- Toothed disc, nearer the motor, of a two-disc sprocket that drives a robot's plastic link track.
- Datum: the sprocket's axis, mm.
- Track: pitch 9.6, hinge knuckles of 1.8 radius, drive windows 6 long and 3.2 wide. Between the windows the knuckles are flat inside; these lands are 3.6 long and lie 1.8 inside the pins' line. One turn should move it about 125.
- Hub: round of 9 with two flats 7.5 apart; it drives the disc. A second pair of flats on the hub, which face the same way, drives the other disc.
- Three M3 posts on a circle of 18 join it to the other disc. One post is in line with the direction that the hub's flats face, so that both discs' teeth agree.
- Peak torque 0.78 N m, a pull of 39 N that one tooth may carry alone.
- Indoor dust, no lubrication.
- 600 needed each year.

125 mm a turn at 9.6 mm pitch makes 13 teeth, with the pins on a radius of 20.06 mm. The knuckles then rest on a root circle of about 17.9 mm radius.

The disc is 2 mm thick, which leaves 0.6 mm on each side in the window. Each tooth tapers from 4.4 mm at the root to 3 mm at the tip, 44 mm over the tips, so it enters a 6 mm window freely. With 39 N at its tip, a tooth 4.1 mm high bends at 25 MPa.

Straight-sided teeth come directly off the laser, and tumbling rounds their edges, which spares the plastic. Stainless 304 needs no coating that the track would wear away.

The centre hole copies the hub's round and flats with 0.2 mm of play. One of the 3.2 mm post holes lies square to the flats, so the posts only meet the other disc with the teeth in line. Three windows lighten the disc, and three 2 mm holes lie in the rim.

The model, in build123d:

```python
"""Inner sprocket disc. Driven by the flats on the hub's barrel. On the hub, the posts meet the outer disc's holes only with the teeth in line."""

import math
from build123d import *

PITCH = 9.6
KNUCKLE_R = 1.8
WINDOW_L = PITCH - 2 * KNUCKLE_R
DISC_T = 2
POST_CIRCLE = 18
POSTS = 3
POST_HOLE, SPOKE_EDGE = 3.2, 8
TEETH, TOOTH_TIP_D, TOOTH_TIP_W, TOOTH_ROOT_W = 13, 44, 3, 4.4
SPROCKET_RIM_IN, SPROCKET_CORNER = 29, 1.2
RIM_HOLE_D, RIM_HOLE_CIRCLE = 2, 31
PITCH_R = PITCH / 2 / math.sin(math.pi / TEETH)
ROOT_R = math.hypot(PITCH_R * math.cos(math.pi / TEETH) - KNUCKLE_R, WINDOW_L / 2)  # the lands lie on it
KEY_PLAY = 0.2  # of a round with flats in its cut hole
BARREL_D, BARREL_AF = 9, 7.5  # carries the inner disc; both pairs of flats lie alike, which keeps the teeth in line


def keyed_hole(d, across, travel=0):
    """The hole for a round with two flats that face along x; the round may slide so far along y."""
    with BuildSketch(mode=Mode.PRIVATE) as shape:
        if travel:
            SlotCenterToCenter(travel, d + KEY_PLAY, rotation=90)
        else:
            Circle((d + KEY_PLAY) / 2)
        Rectangle(across + KEY_PLAY, 2 * d + travel, mode=Mode.INTERSECT)
    return shape.sketch_local.face()


def disc_window(rim, corner):
    """One of the three windows of a disc: a segment of the rim's bore, opposite the post at +x."""
    with BuildSketch(mode=Mode.PRIVATE) as window:
        Circle(rim / 2)
        with Locations((-SPOKE_EDGE, 0)):
            Rectangle(rim, rim, align=(Align.MAX, Align.CENTER), mode=Mode.INTERSECT)
        fillet(window.vertices(), corner)
    return window.sketch_local.face()


centre_hole = keyed_hole(BARREL_D, BARREL_AF)

foot = math.sqrt(ROOT_R**2 - (TOOTH_ROOT_W / 2) ** 2)
window = disc_window(SPROCKET_RIM_IN, SPROCKET_CORNER)
with BuildPart() as disc:
    with BuildSketch():
        Circle(ROOT_R)
        with PolarLocations(0, TEETH):
            Polygon((foot, -TOOTH_ROOT_W / 2), (TOOTH_TIP_D / 2, -TOOTH_TIP_W / 2), (TOOTH_TIP_D / 2, TOOTH_TIP_W / 2), (foot, TOOTH_ROOT_W / 2), align=None)
        with PolarLocations(0, POSTS):
            add(window, mode=Mode.SUBTRACT)
        with PolarLocations(POST_CIRCLE / 2, POSTS):
            Circle(POST_HOLE / 2, mode=Mode.SUBTRACT)
        with PolarLocations(RIM_HOLE_CIRCLE / 2, POSTS):
            Circle(RIM_HOLE_D / 2, mode=Mode.SUBTRACT)
        add(centre_hole, mode=Mode.SUBTRACT)
    extrude(amount=DISC_T)

result = disc.part
```
